Design the foot for a measuring tripod that must stand still on workshop floors. Heights are from the floor.

A 16 mm steel ball on the leg's end has its centre at 18 mm. Its neck is 7 mm and the shoulder above that is 12 mm. The ball is put in from below, and the foot must hang on it when the tripod is carried. A seat with an M18 × 1 thread, between 3 and 12 mm up, then presses the ball from underneath. The leg leans 20°, and the foot tips 12° either way from flat.

The foot stands on three bonded rubber pads, 12 mm across and 3 mm thick. Crews sometimes fix each foot with one 4.5 mm floor screw. The load is up to 150 N, straight down.

When the legs are folded, the centres of neighbouring feet come as close as 166 mm. Expect oil, water and grit. Yearly need: 1,500.

The foot has to spread 150 N, hold a ball from both sides and stand without rocking. It is a round part, turned from 6061-T6 bar, with a few drilled holes.

The ball rises into a spherical seat of 16.1 mm. The opening above it is 14.5 mm: the stud's 12 mm shoulder passes, the 16 mm ball does not, so the foot can't drop off. The same opening gives the 7 mm neck room to lean 32°. Below the ball, the M18 × 1 thread ends in a relief so that the seat can screw fully home.

The disc is 82 mm across and puts the pads on a 30 mm radius. Three pads touch any floor without rocking, at 150 N / (3 × 113 mm²) = 0.44 MPa. They sit in recesses 1 mm deep, which locate them for bonding and leave the sole 2 mm clear of grit. A 5 mm hole takes the floor screw. It lies 19 mm out, in line with one pad and 5.5 mm inside the triangle of the pads' centres, so the screw presses all three pads down. At 28 mm out and between two pads, it would lie 9.2 mm outside the line through those two pads' centres, and even under the full 150 N a pull of 150 × 15 / 9.2 = 245 N would lift the third pad. The pad in line with it is one of the two that the leg leans away from, so that a screwdriver passes the leg. The disc's top slopes by 16°, and the screw's head would bear on one edge there, so it gets a flat, spot-faced 10 mm across at 11.5 mm up.

The part in build123d (millimetres):

```python
"""Foot."""

import math
from build123d import *

FINE = 1  # pitch of the ball seat's thread
RELIEF = {0.7: (1.2, 0.5), 1: (2, 0.7), 1.25: (2.5, 0.9), 1.75: (3, 1.2), 3.175: (5, 2.2)}  # a thread's relief by its pitch: width, depth
BALL_D = 16
BALL_Z = 18
FOOT_D, FOOT_SOLE, FOOT_MOUTH, PAD_R, PAD_SEAT_D = 82, 2, 14.5, 30, 12.5
ANCHOR_D, ANCHOR_R, ANCHOR_TURN = 5, 19, -30  # a hole for a floor screw, inside the pads' triangle and in line with a pad; the leg leans toward +y, clear of the screwdriver
ANCHOR_FACE_D, ANCHOR_FACE_Z = 10, 11.5  # the flat for the screw's head
SEAT_THREAD = 18
SEAT_SPAN = (3, 12)
DOWN = (Align.CENTER, Align.CENTER, Align.MAX)


def circle_of(r, count, start=0):
    turns = [math.radians(start + 360 * k / count) for k in range(count)]
    return [(r * math.cos(a), r * math.sin(a)) for a in turns]


def at_z(z, way=1):
    """A level face that looks up or down; its x is the piece's."""
    return Plane((0, 0, z), (1, 0, 0), (0, 0, way))


def outline(points, plane=Plane.XZ):
    """A closed sketch through (u, v) or (u, v, corner radius)."""
    with BuildSketch(plane) as sketch:
        with BuildLine():
            Polyline([p[:2] for p in points], close=True)
        make_face()
        for u, v, radius in (p for p in points if len(p) == 3):
            fillet(sketch.vertices().sort_by_distance((u, v, 0))[0], radius)
    return sketch.sketch


def on(face, points):
    """Places on a plane, or in a frame."""
    frame = face.location if isinstance(face, Plane) else face
    return [frame * Pos(*p) for p in points]


def drill(face, points, d, depth):
    with Locations(*on(face, points)):
        Cylinder(d / 2, depth, align=DOWN, mode=Mode.SUBTRACT)


def groove(rs, zs):
    revolve(outline([(rs[0], zs[0]), (rs[1], zs[0]), (rs[1], zs[1]), (rs[0], zs[1])]), mode=Mode.SUBTRACT)


r, top, (width, _) = BALL_D / 2 + 0.05, BALL_Z + 4, RELIEF[FINE]
with BuildPart() as foot:
    revolve(outline([(0, FOOT_SOLE), (FOOT_D / 2, FOOT_SOLE, 1), (FOOT_D / 2, 7, 2), (13, 15, 4), (10.5, top, 1), (0, top)]))
    with Locations((0, 0, BALL_Z)):
        Sphere(r, mode=Mode.SUBTRACT)
    drill(at_z(BALL_Z), [(0, 0)], 2 * r, BALL_Z)
    Hole(FOOT_MOUTH / 2)
    drill(at_z(SEAT_SPAN[1]), [(0, 0)], SEAT_THREAD, SEAT_SPAN[1])  # M18 x 1 for the ball seat
    groove((0, SEAT_THREAD / 2 + 0.2), (SEAT_SPAN[1] + 1 - width, SEAT_SPAN[1] + 1))
    drill(at_z(FOOT_SOLE + 1), circle_of(PAD_R, 3, 90), PAD_SEAT_D, 1)
    anchor = circle_of(ANCHOR_R, 1, ANCHOR_TURN)
    drill(at_z(top), anchor, ANCHOR_D, top)
    drill(at_z(top), anchor, ANCHOR_FACE_D, top - ANCHOR_FACE_Z)

result = foot.part
```
